This is the yellow trough that carries optical patch cords above data-centre cabinets; 50,000 are needed a year. Heights run from the bracket face, widths from the run's centreline. Two flat brackets, 450 mm apart in a pattern that repeats every 750, have M6 holes at ±27. M6 x 12 wing screws and hammer nuts (19.5 x 9.8 x 6, neck 2.5 high, two opposite corners rounded) hold it there, and the same nuts clamp accessories to its sides at any point. A 155-wide cover with a 9 mm skirt hooks on at ±66, about 5 below the top edges. Stay within 175 wide and 132 high. Half full, it holds 800 cords of 2 mm, without snagging them. It takes 625 N, spread along it, for a short time at -5 to 55 °C, meets UL 94 V-0, needs no earth bond and can be sawn on site.

Clamping at any point, and sawing anywhere, both call for one constant section, so I extrude it in rigid flame-retardant PVC, coloured through, and saw it square at 750, one bracket pattern.

Four T-slots run full length: two below at ±27, two on the sides. Each has a 10.5 mouth for the 9.8 nut and a 21 x 6.5 pocket to turn it in. The 3 mm lips are thicker than the nut's neck, so the screw squeezes them. Ribs 9 apart keep the nut from going too deep.

The cable space is 100 deep and 114 to 125 wide, about 11,900 mm², with R10 lower corners. The 3 mm walls lean out 3° to 5 mm beads, 134.6 over both, so each cover hook catches 1.3. The side slots start 13 below the top, clear of the skirt.

As a strip between the walls, the 3.5 floor sees 6 x (625/750 x 114/8) / 3.5² = 5.8 MPa, against a yield of about 30 when warm. It sees more at a bracket, where it carries each wall's share, 625/4 = 156 N, some 19 mm in to a base rail. Wall and rail are stiff lengthwise and spread this over roughly 100 mm of floor: 6 x 156 x 19 / (100 x 3.5²) = 14.5 MPa, about half the yield.

The model, in FreeCAD:

```python
"""Channel."""

import FreeCAD as App
import Part
from FreeCAD import Vector
from math import cos, radians, sin, sqrt, tan

LENGTH = 750  # sawn square at both ends
WIDTH = 120  # outside, at the floor
HEIGHT = 118  # over the base rails
WALL = 3
FLOOR = 3.5  # at a bracket it carries the walls in to the base rails
LEAN = 3  # degrees, each wall outward
CORNER_R = 10  # inside, where the cords lie
BEAD_D = 5  # along each top edge; the cover, 155 wide, snaps under the beads with inset hooks 132 apart
EDGE_R = 0.8  # on every corner of the profile that has no radius of its own
MOUTH = 10.5  # the nut's neck turns in it, and its square corners stop there
SLOT = 21  # between the legs
LEG = 2.5  # thinner than the wall, against sink marks
LIP = 3  # thicker than the neck is high, so that the screw squeezes the lips
POCKET = 6.5  # for the nut, between lip and inner rib
SEAT_R = 0.5  # in the pocket's corners, clear of the nut's ends
RIB = 2  # keeps the nut near the mouth
RIB_GAP = 9  # passes the screw's tip but not the nut
ROOT_R = 2
OVER_SIDE_RAILS = 158
SIDE_RAIL_DROP = 13  # under the top edge: room for the cover's hook
BASE_RAIL_DEPTH = 14.5
BASE_RAIL_PITCH = 54
RAIL_W = SLOT + 2 * LEG
BEAD_Z = HEIGHT - BEAD_D / 2
BEAD_INSET = WALL - BEAD_D / 2  # of the bead's centre, from the wall's outer face
WALL_TOP = BEAD_Z + BEAD_D / 2 * sin(radians(LEAN))  # where the inner face runs into the bead
BEAD_FOOT = (  # where the outer face meets the bead
    BEAD_Z
    - BEAD_INSET * sin(radians(LEAN))
    - sqrt((BEAD_D / 2) ** 2 - BEAD_INSET**2) * cos(radians(LEAN))
)
SIDE_RAIL_Z = HEIGHT - SIDE_RAIL_DROP - RAIL_W / 2


def half_width(z, inset=0):
    """From the middle to a leaning wall at height z, inset from its outer face."""
    return WIDTH / 2 + (z - BASE_RAIL_DEPTH) * tan(radians(LEAN)) - inset / cos(radians(LEAN))


def lengthwise(shape):
    """The edges that run the whole length of the channel."""
    return [e for e in shape.Edges if e.Length > LENGTH - 1]


def edge_at(shape, corner):
    """The lengthwise edge that starts at a corner of the profile."""
    return min(lengthwise(shape), key=lambda e: e.CenterOfMass.distanceToPoint(corner))


def make_trough():
    """The floor, wall and bead on one side of the middle."""
    floor_top = BASE_RAIL_DEPTH + FLOOR
    inner_corner = Vector(0, half_width(floor_top, WALL), floor_top)
    outer_corner = Vector(0, half_width(BASE_RAIL_DEPTH), BASE_RAIL_DEPTH)
    bead_start = Vector(0, half_width(BEAD_FOOT), BEAD_FOOT)
    bead_top = Vector(0, half_width(BEAD_Z, BEAD_INSET), HEIGHT)
    bead_end = Vector(0, half_width(WALL_TOP, WALL), WALL_TOP)
    walls = Part.makePolygon(
        [
            bead_end,
            inner_corner,
            Vector(0, 0, floor_top),
            Vector(0, 0, BASE_RAIL_DEPTH),
            outer_corner,
            bead_start,
        ]
    )
    bead = Part.Arc(bead_start, bead_top, bead_end).toShape()
    trough = Part.Face(Part.Wire(walls.Edges + [bead])).extrude(Vector(LENGTH, 0, 0))
    trough = trough.makeFillet(CORNER_R, [edge_at(trough, inner_corner)])
    return trough.makeFillet(CORNER_R + WALL, [edge_at(trough, outer_corner)])


def in_seat(edge):
    """Whether a lengthwise edge of a leg lies in a corner of the nut's pocket."""
    c = edge.CenterOfMass
    return abs(c.y - SLOT / 2) < 0.01 and c.z < LIP + POCKET + RIB / 2


def make_rail(depth):
    """One rail, with its face on the XY plane; its legs end inside the wall or floor."""
    height = depth + WALL / 2
    rib_z = LIP + POCKET
    points = [
        (MOUTH / 2, 0),
        (RAIL_W / 2, 0),
        (RAIL_W / 2, height),
        (SLOT / 2, height),
        (SLOT / 2, rib_z + RIB),  # room for the screw's tip
        (RIB_GAP / 2, rib_z + RIB),
        (RIB_GAP / 2, rib_z),
        (SLOT / 2, rib_z),  # pocket for the nut
        (SLOT / 2, LIP),
        (MOUTH / 2, LIP),
    ]
    outline = Part.makePolygon([Vector(0, y, z) for y, z in points + points[:1]])
    leg = Part.Face(outline).extrude(Vector(LENGTH, 0, 0))
    leg = leg.makeFillet(
        EDGE_R, [e for e in lengthwise(leg) if e.CenterOfMass.z < depth and not in_seat(e)]
    )
    leg = leg.makeFillet(SEAT_R, [e for e in lengthwise(leg) if in_seat(e)])
    return leg.fuse(leg.mirror(Vector(0, 0, 0), Vector(0, 1, 0)))


def on_wall(edge):
    """Whether a lengthwise edge lies on the wall's outer face, at the side rail or the bead."""
    c = edge.CenterOfMass
    return c.z > SIDE_RAIL_Z - RAIL_W and abs(c.y - half_width(c.z)) < 0.01


def at_root(edge):
    """Whether a lengthwise edge lies where a leg of the base rail meets the floor."""
    c = edge.CenterOfMass
    return abs(c.y - BASE_RAIL_PITCH / 2) < RAIL_W / 2 + 1 and abs(c.z - BASE_RAIL_DEPTH) < 0.1


base_rail = make_rail(BASE_RAIL_DEPTH).translated(Vector(0, BASE_RAIL_PITCH / 2, 0))
side_rail = (
    make_rail(OVER_SIDE_RAILS / 2 - half_width(SIDE_RAIL_Z))
    .rotated(Vector(0, 0, 0), Vector(1, 0, 0), 90)
    .translated(Vector(0, OVER_SIDE_RAILS / 2, SIDE_RAIL_Z))
)

half = make_trough().multiFuse([base_rail, side_rail]).removeSplitter()
half = half.makeFillet(ROOT_R, [e for e in lengthwise(half) if at_root(e)])
half = half.makeFillet(EDGE_R, [e for e in lengthwise(half) if on_wall(e)])

result = half.fuse(half.mirror(Vector(0, 0, 0), Vector(0, 1, 0))).removeSplitter()
Part.show(result)
```
